An entrance door's three lock cases need protection from a drill on the landing side, just behind the leaf's thin outer skin. Taking the lever spindle's axis as datum, the cases span 34 mm toward the hinges to 77 mm toward the leaf's edge, and from 123 mm below to 305 mm above; between skin and cases there is over 40 mm of depth, and sideways the space runs from 36 mm to 88 mm. Hardened guards with rounded ends, 50 mm wide, pass through: one 40 mm high centred 223 mm up, one 20 mm high centred 75 mm down. So do the 8 mm square spindle and 6 mm sleeves, 19 mm to each side of the spindle and 30 mm above and below each guard's centre. All need 1 mm of play to line up; 4,000 pieces a year, indoors.

Drilling is the load, so hardness chooses the material: wear steel of 450 HB, 3 mm thick. It is used flat and cut by laser, because threads and bends would be hard work in it. It is welded to the skin and powder-coated with the leaf.

One plate, 111 x 428 mm, covers all three cases but for 1.5 mm at their backs, and leaves no gaps between separate shields. It has openings only where something must reach the landing. The middle case, whose bolt is worked from the room, lies behind unbroken steel.

The guards' openings are 52 x 42 and 52 x 22 mm, and the sleeves' holes are 8 mm: 1 mm of play all round. The spindle's hole is 18 mm. The outer corners are rounded to 3 mm.

The model, in FreeCAD:

```python
"""Armour plate. Lies on the skin before all three lock cases, against drilling.

x runs toward the leaf's edge, y up and z toward the room. The origin lies on the skin's inner face, 12 mm above the lever spindle's axis.
"""

import FreeCAD as App
import Part
from FreeCAD import Vector

PLATE = 3
BACKSET = 80
KEY_Z = -87
LEVER_Z = -12
OVAL_Z = 211
CASE_BACK = 34
CASE_FRONT = BACKSET - PLATE
LEVER_CASE = (-135, 35)
CYLINDER_CASE = (189, 293)
GUARD_W = 50
GUARD_D = 40
KEY_GUARD_H = 20
ROSE_SCREWS, OVAL_SCREWS = ((-19, 0), (19, 0)), ((0, -30), (0, 30))
SPINDLE_HOLE = 18
SLEEVE_D = 6


def slot(y, length, height):
    """A slot along x through the plate, centred on x = 0."""
    r = height / 2
    c = length / 2 - r
    outline = [
        Part.LineSegment(Vector(-c, y - r, 0), Vector(c, y - r, 0)),
        Part.Arc(Vector(c, y - r, 0), Vector(c + r, y, 0), Vector(c, y + r, 0)),
        Part.LineSegment(Vector(c, y + r, 0), Vector(-c, y + r, 0)),
        Part.Arc(Vector(-c, y + r, 0), Vector(-c - r, y, 0), Vector(-c, y - r, 0)),
    ]
    wire = Part.Wire([g.toShape() for g in outline])
    return Part.Face(wire).extrude(Vector(0, 0, PLATE))


def lock_openings():
    """What the fittings need through the plate, in x and y; they have 1 of play, to line up with the locks."""
    holes = []
    for z, height in ((OVAL_Z, GUARD_D), (KEY_Z, KEY_GUARD_H)):
        holes.append(slot(z, GUARD_W + 2, height + 2))
        for x, dz in OVAL_SCREWS:
            holes.append(Part.makeCylinder(SLEEVE_D / 2 + 1, PLATE, Vector(x, z + dz, 0)))
    holes.append(Part.makeCylinder(SPINDLE_HOLE / 2, PLATE, Vector(0, LEVER_Z, 0)))
    for x, dz in ROSE_SCREWS:
        holes.append(Part.makeCylinder(SLEEVE_D / 2 + 1, PLATE, Vector(x, LEVER_Z + dz, 0)))
    return holes


low, high = LEVER_CASE[0], CYLINDER_CASE[1]
plate = Part.makeBox(CASE_BACK + CASE_FRONT, high - low, PLATE, Vector(1.5 - CASE_BACK, low, 0))
upright = [e for e in plate.Edges if abs(e.tangentAt(e.FirstParameter).z) > 0.99]
plate = plate.makeFillet(3, upright)
plate = plate.cut(lock_openings())

result = plate
Part.show(result)
```
